As a breaker truck rolls into its panel, a ramp on it must lift a safety shutter off the live contacts. This lever carries the motion from ramp to shutter.

Measured from its pivot, a 10 mm shoulder screw in the left rail:
- A bought roller, 16 mm, with an M8×1 stud, sits 70 mm behind the pivot and faces the truck. The ramp, an edge of the truck's 3 mm side sheet, rises at 30° and moves it 35 mm in height, half above and half below the pivot's level.
- The shutter must travel 140 mm. It rests on the lever by the lower edge of a 2 mm sheet, about 280 mm behind the pivot, 1 to 3 mm outside the rail's inner face.
- Weight and friction of the shutter: up to 40 N.
- The lever works in the 37 mm gap between rail and truck.
- With the shutter shut, the lever's lower edge rests on a tab of the rail, 45 mm behind the pivot and 27 mm below its level.
- Dry indoor air, no upkeep.

800 are needed a year.

A stroke of 140 mm from 35 mm at the roller asks for a ratio of 4, so the tip lies at 280 mm and the lever swings 14.5° each way.

It is laser cut from 4 mm steel, bent once and zinc plated. The thickness gives the roller's M8×1 stud four turns of thread, and leaves most of the 37 mm gap for the roller. The pivot hole is reamed to 10.2 mm.

The lever is 30 mm deep from pivot to roller, where bending is greatest. There 40 N × 210 mm gives about 14 MPa beside the stud's hole. From there it tapers to 12 mm at the tip, which saves weight that the truck would have to lift.

The roller loads the lever harder, as the ramp meets it 36 mm off the lever's plane. Near the top of the slope the ramp pushes with about 210 N, which twists the lever by 5.7 N m and bends it flatwise by 5 N m. Between pivot and roller that makes about 90 MPa, well under the 235 MPa at which mild steel yields.

The shutter's edge lies outside the lever's own plane, so the tip is bent outwards into a tab that passes under it.

The model, in FreeCAD:

```python
"""Left lever."""

import FreeCAD as App
import Part
from FreeCAD import Vector

LEVER_LENGTH = 280
LEVER_ROLLER = 70
LEVER_HALF = 15
LEVER_T = 4


def fillet_at(shape, point, radius):
    """Rounds the edge whose middle is at that point."""
    edges = [e for e in shape.Edges if e.CenterOfMass.distanceToPoint(point) < 0.001]
    return shape.makeFillet(radius, edges)


tip = LEVER_LENGTH - LEVER_T / 2

# Flat lever, with its tail end rounded
points = [(-LEVER_HALF, LEVER_HALF), (-LEVER_HALF, -LEVER_HALF), (LEVER_ROLLER, -LEVER_HALF),
          (tip - 25, -6), (tip - 25, 6), (LEVER_ROLLER, LEVER_HALF)]
profile = Part.makePolygon([Vector(-LEVER_T, y, z) for y, z in [*points, points[0]]])
lever = Part.Face(profile).extrude(Vector(LEVER_T, 0, 0))
corners = [e for e in lever.Edges
           if abs(e.CenterOfMass.y + LEVER_HALF) < 0.001 and abs(e.Length - LEVER_T) < 0.001]
lever = lever.makeFillet(12, corners)

# Folded tip, the inside radius is one thickness
points = [(-LEVER_T, tip - 30), (-LEVER_T, tip), (-24, tip),
          (-24, tip + LEVER_T), (0, tip + LEVER_T), (0, tip - 30)]
profile = Part.makePolygon([Vector(x, y, -6) for x, y in [*points, points[0]]])
fold = Part.Face(profile).extrude(Vector(0, 0, 12))
fold = fillet_at(fold, Vector(-LEVER_T, tip, 0), LEVER_T)
fold = fillet_at(fold, Vector(0, tip + LEVER_T, 0), 2 * LEVER_T)

# Pivot and roller holes
pivot = Part.makeCylinder(10.2 / 2, LEVER_T + 2, Vector(-LEVER_T - 1, 0, 0), Vector(1, 0, 0))
roller = Part.makeCylinder(8 / 2, LEVER_T + 2, Vector(-LEVER_T - 1, LEVER_ROLLER, 0), Vector(1, 0, 0))

result = lever.fuse(fold).cut(pivot).cut(roller).removeSplitter()
Part.show(result)
```
